One upright plate of a driverless sweeper's frame carries the left rear wheel, the sweeping roller's pivot and the hopper's track. Places are (rearward, up) in mm from the ground under the wheel axle.
- Wheel axle (0, 150): spigot 24, six M8x20 screws on a 64 circle, first at 30°, through a 12 mm flange. 1.5 kN acts 63 mm outboard.
- Roller pivot: bush 36 at (-565, 200).
- Roller shaft, 25 across, at (-370, 140): swings about that pivot, 7° down to 15° up.
- M8 track studs pass through at (-130, 300.7), (40, 288.8), (210, 276.9), (135, 325.3).
- M6 skirt screws at height 84: -500, -440, -310, -240.
- Meets the deck at height 370 and a bulkhead at -598; the frame ends at 237.
- Clears a hopper wheel, 96 across, at (249, 112). Stays 60 above ground.
- Grit and rain. 300 a year.

Everything here is a flat pattern of holes, so the plate is laser cut from S235, its edges broken on a brush deburring machine, and welded into the frame.

The wheel sets the thickness. Its moment is 1500 N × 63 mm = 95 N·m, which pulls the worst screw with 4 × 95 / (6 × 0.064) = 990 N. An M8x20 has 8 mm left beyond the flange, and an 8 mm plate gives it thread over that whole length without nuts inside the hopper's bay. The holes for spigot and bush are reamed, because they locate the wheel and the pivot.

The roller's shaft gets an arc slot 36 wide about the pivot, which leaves 5.5 mm round the shaft over its whole swing.

The lower edge runs at 70 mm. Behind the axle it slopes up to 176 mm, because the hopper's wheel stands in the plate's plane and reaches 160 mm. That leaves 16 mm above the wheel.

The part in build123d (millimetres):

```python
"""Left side plate."""

import math
from build123d import *

AXLE_Z = 150
STUB_PILOT = 24
STUB_PCD = 64
STUB_SCREWS = 6
PLATE = 8
FRAME_LOW = 70
FRAME_FRONT = -598
FRAME_REAR = 237
DECK_TOP = 376
DECK_T = 6
DECK_Z = DECK_TOP - DECK_T
GUIDE = (16, 20)
GUIDE_Y = (-195, 230)
GUIDE_Z = 310
GUIDE_FALL = 4
GUIDE_PLAY = (0.05, 4)
TRACK_ROLLER, TRACK_YS, TRACK_TOP_Y = (19, 11, 8, 20), (-130, 40, 210), 135  # diameter, width, stud and its length; three under each runner and one over it
GUIDE_WAY = Vector(0, math.cos(math.radians(GUIDE_FALL)), -math.sin(math.radians(GUIDE_FALL)))
TRACK = [(y, GUIDE_Z + ((y - sum(GUIDE_Y) / 2) * GUIDE_WAY.Z + k * ((GUIDE[1] + TRACK_ROLLER[0]) / 2 + GUIDE_PLAY[k > 0])) / GUIDE_WAY.Y) for y, k in [*((y, -1) for y in TRACK_YS), (TRACK_TOP_Y, 1)]]
SKIRT_SCREWS = (-500, -440, -310, -240)
CLAMP_Z = 84
ROLLER_AT = (-370, 140)
ROCK_AT = (-565, 200)
ROCK_BUSH = (36, 44)
ROCK_SWING = (-7, 15)
CUT = Mode.SUBTRACT


def ring(diameter, count, first=0, centre=(0, 0)):
    """Points on a bolt circle."""
    turns = [math.radians(first + 360 * k / count) for k in range(count)]
    return [(centre[0] + diameter / 2 * math.cos(t), centre[1] + diameter / 2 * math.sin(t)) for t in turns]


def path(corners, closed=True):
    """A wire through corners (u, v) or (u, v, radius)."""
    spots, count, runs = [Vector(c[0], c[1]) for c in corners], len(corners), []
    for k, (corner, spot) in enumerate(zip(corners, spots)):
        if len(corner) > 2 and corner[2]:
            back, on = (spots[k - 1] - spot).normalized(), (spots[(k + 1) % count] - spot).normalized()
            half = math.acos(back.dot(on)) / 2
            leg, crown = corner[2] / math.tan(half), corner[2] / math.sin(half) - corner[2]
            runs.append([spot + back * leg, spot + (back + on).normalized() * crown, spot + on * leg])
        else:
            runs.append([spot])
    edges = []
    for k, run in enumerate(runs):
        edges += [Edge.make_three_point_arc(*run)] if len(run) == 3 else []
        if (closed or k < count - 1) and (runs[(k + 1) % count][0] - run[-1]).length > 1e-6:
            edges.append(Edge.make_line(run[-1], runs[(k + 1) % count][0]))
    return Wire(edges)


def figure(corners, grow=0):
    """The face inside such a wire, grown all round."""
    wire = path(corners).offset_2d(grow) if grow else path(corners)
    face = Face(wire)
    return face if face.normal_at().Z > 0 else -face


def outline(corners, grow=0, mode=Mode.ADD):
    """Draws that face in the open sketch."""
    add(figure(corners, grow), mode=mode)


def rounds(points, diameter, mode=CUT):
    """Draws round holes in the open sketch."""
    with Locations(*points):
        Circle(diameter / 2, mode=mode)


def polar(centre, radius, angle):
    return ring(2 * radius, 1, angle, centre)[0]


def swing(centre, point, start, end):
    """The arc on which a point turns about a centre, between two angles from where it stands."""
    here = math.degrees(math.atan2(point[1] - centre[1], point[0] - centre[0]))
    return Edge.make_three_point_arc(*(polar(centre, math.dist(centre, point), here + a) for a in (start, (start + end) / 2, end)))


def side_plate_sketch():
    outline([(FRAME_FRONT, FRAME_LOW), (150, FRAME_LOW, 20), (190, 176, 20), (FRAME_REAR, 176), (FRAME_REAR, DECK_Z), (FRAME_FRONT, DECK_Z)])
    rounds([(0, AXLE_Z)], STUB_PILOT)
    rounds(ring(STUB_PCD, STUB_SCREWS, 30, (0, AXLE_Z)), 8)
    rounds([ROCK_AT], ROCK_BUSH[0])
    rounds(TRACK, TRACK_ROLLER[2] + 0.2)


def roller_slot():
    """The way of the roller's shaft, from worn bristles to lifted."""
    SlotArc(swing(ROCK_AT, ROLLER_AT, *ROCK_SWING), 36, mode=CUT)


with BuildPart() as plate:
    with BuildSketch():
        side_plate_sketch()
        roller_slot()
        rounds([(y, CLAMP_Z) for y in SKIRT_SCREWS], 6)
    extrude(amount=PLATE)

result = plate.part
```
